Below the 12 mm base plate of a forage header, a second 12 mm plate holds the lower end of a roller axle. Three of these parts join the plates, keep their facing sides 33 mm apart and place the lower plate, which must come off from below for work on a gear. The base plate has an 18 mm through hole for each; the lower plate has an 18 mm recess, 4.5 mm deep in its upper face, with an 11 mm hole behind it. In a jam the axle pushes the lower plate sideways with 9 kN, shared by the three. Gear grease lies below and crop sap above. At 150 machines a year, 450 are required.

Each boss takes 3 kN sideways over 33 mm, or 99 N m. On a 28 mm diameter that is 46 MPa, so S235 serves, and it welds well to the base plate.

It is turned from bright bar. The 28 mm body is 33 mm long, and its two shoulders set the gap. The upper spigot, 17.96 mm, fits the base plate's hole closely, so the boss is placed before it is welded. It is 11.5 mm long and stays 0.5 mm below the deck.

The lower spigot is 17.88 mm and 4 mm long. It enters the recess with 0.12 mm of play, so the plate comes off easily yet returns to its place, and the spigot takes the side load instead of the bolt.

An M10 thread, 25 mm deep, takes the bolt from below. It is blind, so sap cannot run through. The thread, the lower spigot and its shoulder are masked for painting, and so is the plate's recess: a coat of 0.06 mm on the spigot alone would take up all its play.

CAD program (CadQuery, mm):

```python
"""Axle plate boss."""

import cadquery as cq

PLATE_T = 12  # base, top plate and axle plate: one diameter of thread for an M12 bolt
Z_BASE = 85
COARSE = {8: 1.25, 10: 1.5, 12: 1.75}
END_TAP = 25
PLAY = 0.04
REGISTER = 0.12
Z_AXLE_PLATE = 40
BOSS_L, BOSS_SPIGOT, BOSS_FOOT = Z_BASE - Z_AXLE_PLATE - PLATE_T, 18, 4  # the bosses' spigots place the axle plate

# body
boss = (
    cq.Workplane("XY", origin=(0, 0, BOSS_FOOT))
    .circle(28 / 2)
    .extrude(BOSS_L)
    .faces("<Z or >Z")
    .edges()
    .chamfer(0.5)
)

# spigots
boss = (
    boss.faces("<Z").workplane()
    .circle((BOSS_SPIGOT - REGISTER) / 2)
    .extrude(BOSS_FOOT)
    .faces(">Z").workplane()
    .circle((BOSS_SPIGOT - PLAY) / 2)
    .extrude(PLATE_T - 0.5)
    .faces("<Z or >Z")
    .edges()
    .chamfer(0.5)
)

# M10 thread from below, with its tap drill running on three pitches
boss = (
    boss.faces("<Z").workplane()
    .cboreHole(10 - COARSE[10], 10, END_TAP, END_TAP + 3 * COARSE[10])
)

result = boss
```
